Output arm of a powered right knee: it takes the torque from the drive's flange to the shank rail. Depths are from the flange's inboard face, outward positive; other positions from the knee axis.

- Flange: 60 across, 6 thick, six M6 threads and two 6 mm dowels on a 48 circle. Threads every 60° from straight ahead; dowels straight above and below the axis, 3.15 proud inboard.
- Outside the flange's edge, the drive's housing begins at +10.
- Shank rail seats at +9, from 34 ahead to 22 behind, starting 63 below. M5 screws come from outside at 28 ahead and 3 behind, 70, 84 and 98 below.
- Stop pin: 6 across, fixed to the thigh, 54 below the axis, reaching in to +6. The knee bends 0 to 100° and stops 1° beyond each end.
- Loads: 120 Nm of torque; 1,275 N up on the sole, 71.5 inboard of the link's middle.
- The wearer's leg is close inboard. 50 a year.

Torque goes through the dowels, 2.5 kN each, while the foot's offset bends the arm sideways with 1,275 × 0.0715 = 91 Nm. Both ask for a stiff one-piece arm, so it is milled from 7075-T6, 13 mm thick.

A disc of 60 mm radius has a 9 mm deep pilot for the flange, over a 4 mm floor. The M6 screws are countersunk from inboard, and the dowel holes are blind, so nothing stands out toward the leg. That face also has 3 mm rounded edges.

The arm is as wide as the rail, 56 mm, and its root is blended by 12 mm. At the top row of M5 threads, with a pocket and two holes taken off, 28 mm remain: 91 Nm on 789 mm³ is 115 MPa.

The stop pin runs in an arc slot 4 mm deep. Deep pockets lighten the disc, except above the arm, where the load passes.

The model, in OpenSCAD:

```openscad
// Right knee link, drawn as the left one and mirrored at the end.
//
// Drawn from the knee axis with X rearward, Y up the shank and Z outward; the flange's inboard face is at Z = -40.
// The mirror turns Z inboard, so in the result that face is at Z = +40.

$fn = 96;
FINE = 192;  // facets of the large radii
eps = 0.01;

KNEE_RANGE = [0, 100];
OVERTRAVEL = 1;  // from the controller's limits to the stop pins
LINK_Z = [-44, -31];
FLANGE_D = 60;
FLANGE_Z = [-40, -34];
FLANGE_PCD = 48;
DOWEL_DEPTHS = [5, 3.3];  // blind holes in flange and link shut the dowels in
STOP_R = 54;
UPPER_X = [-34, 22];
SHANK_SCREWS = [for (x = [-28, 3], y = [-70, -84, -98]) [x, y]];
PITCH = 0.8;  // M5
CLEAR = 6.6;  // M6
SLIP = 6.05;  // a pair of dowels is tight in one piece, and slips into holes of this size in the other
UP = 1;
DOWN = -1;

low = LINK_Z[0];
top = LINK_Z[1];

function polar(r, angle) = [r * cos(angle), r * sin(angle)];

// Points along an arc; trim leaves out that many at each end.
function arc(at, r, start, end, trim = 0, facets = $fn) =
    let (n = ceil(abs(end - start) * facets / 360))
    [for (i = [trim : n - trim]) at + polar(r, start + (end - start) * i / n)];

module slot(a, b, width) {
    hull()
        for (p = [a, b])
            translate(p) circle(d = width);
}

module arc_slot(r, start, end, width) {
    polygon(concat(
        arc([0, 0], r + width / 2, start, end, facets = FINE),
        arc(polar(r, end), width / 2, end, end + 180, trim = 1),
        arc([0, 0], r - width / 2, end, start, facets = FINE),
        arc(polar(r, start), width / 2, start + 180, start + 360, trim = 1)
    ));
}

// Extrudes a sketch between two heights.
module layer(low, high) {
    translate([0, 0, low]) linear_extrude(high - low) children();
}

// A round hollow of [radius, depth] at each point.
module bore(points, way, profile) {
    for (p = points)
        translate(p) rotate([way == DOWN ? 180 : 0, 0, 0])
            rotate_extrude()
                polygon(concat(
                    [[0, -eps], [profile[0][0], -eps]],
                    profile,
                    [[0, profile[len(profile) - 1][1]]]
                ));
}

module drill(points, way, d, depth, lead = 0) {
    bore(points, way, lead > 0
        ? [[d / 2 + lead, 0], [d / 2, lead], [d / 2, depth]]
        : [[d / 2, 0], [d / 2, depth]]);
}

// Blind thread, with its core hole two pitches deeper.
module tap(points, way, d, depth) {
    core = (d - PITCH) / 2;
    bore(points, way, [[d / 2, 0], [d / 2, depth], [core, depth], [core, depth + 2 * PITCH]]);
}

// For ISO 10642.
module countersink(points, way, d, depth) {
    drill(points, way, CLEAR, depth, lead = (2.24 * d - CLEAR) / 2);
}

function level(points, z) = [for (p = points) [p[0], p[1], z]];

FLANGE_SCREWS = [for (i = [0 : 5]) polar(FLANGE_PCD / 2, 60 * i)];
FLANGE_DOWELS = [for (a = [90, 270]) polar(FLANGE_PCD / 2, a)];

// The output disc: pilot for the shaft's flange, the stop pin's arc, and pockets.
module link_disc(stops, pockets) {
    drill([[0, 0, top]], DOWN, FLANGE_D, top - FLANGE_Z[0], lead = 0.5, $fn = FINE);
    layer(top - 4, top + eps)
        arc_slot(STOP_R, stops[0] + 0.3 - OVERTRAVEL, stops[1] - 0.3 + OVERTRAVEL, 6.6);
    for (p = pockets)
        layer(low + 2.5, top + eps) arc_slot(p[0], p[1], p[2], p[3]);
    countersink(level(FLANGE_SCREWS, low), UP, 6, 6);
    drill(level(FLANGE_DOWELS, FLANGE_Z[0]), DOWN, SLIP, DOWEL_DEPTHS[1]);
}

// A disc with an arm between two offsets, blended at the root; inset moves the whole outline inward.
function lollipop(r, near, far, length, inset = 0, corner = 4, blend = 12) =
    let (
        left = [near - blend, -sqrt(pow(r + blend, 2) - pow(near - blend, 2))],
        right = [far + blend, -sqrt(pow(r + blend, 2) - pow(far + blend, 2))],
        left_angle = atan2(left[1], left[0]),
        right_angle = atan2(right[1], right[0])
    )
    concat(
        arc([0, 0], r - inset, right_angle, left_angle + 360, trim = 1, facets = FINE),
        arc(left, blend + inset, left_angle + 180, 0),
        arc([near + corner, corner - length], corner - inset, 180, 270),
        arc([far - corner, corner - length], corner - inset, 270, 360),
        arc(right, blend + inset, 180, right_angle + 180)
    );

// The lollipop as a plate, with its lower edge rounded.
module link_body(round_r = 3, steps = 12) {
    // [inset, height] of each ring of points
    rings = concat(
        [for (k = [0 : steps])
            let (a = 90 * k / steps)
            [round_r * (1 - sin(a)), low + round_r * (1 - cos(a))]],
        [[0, top]]
    );
    n = len(lollipop(60, UPPER_X[0], UPPER_X[1], 106));
    last = (len(rings) - 1) * n;
    polyhedron(
        points = [for (ring = rings)
            each level(lollipop(60, UPPER_X[0], UPPER_X[1], 106, ring[0]), ring[1])],
        faces = concat(
            [[for (i = [0 : n - 1]) i]],
            [for (k = [0 : len(rings) - 2], i = [0 : n - 1])
                let (a = k * n + i, b = k * n + (i + 1) % n)
                [a, a + n, b + n, b]],
            [[for (i = [n - 1 : -1 : 0]) last + i]]
        ),
        convexity = 6
    );
}

module left_knee_link() {
    difference() {
        link_body();
        link_disc([270 - KNEE_RANGE[1], 270 - KNEE_RANGE[0]],
                  [[45, -45, 147, 22], [40.5, 178, 222, 13]]);
        layer(low + 2.5, top + eps) slot([-12.5, -73], [-12.5, -91], 18);
        tap(level(SHANK_SCREWS, top), DOWN, 5, 8);
    }
}

mirror([0, 0, 1]) left_knee_link();
```
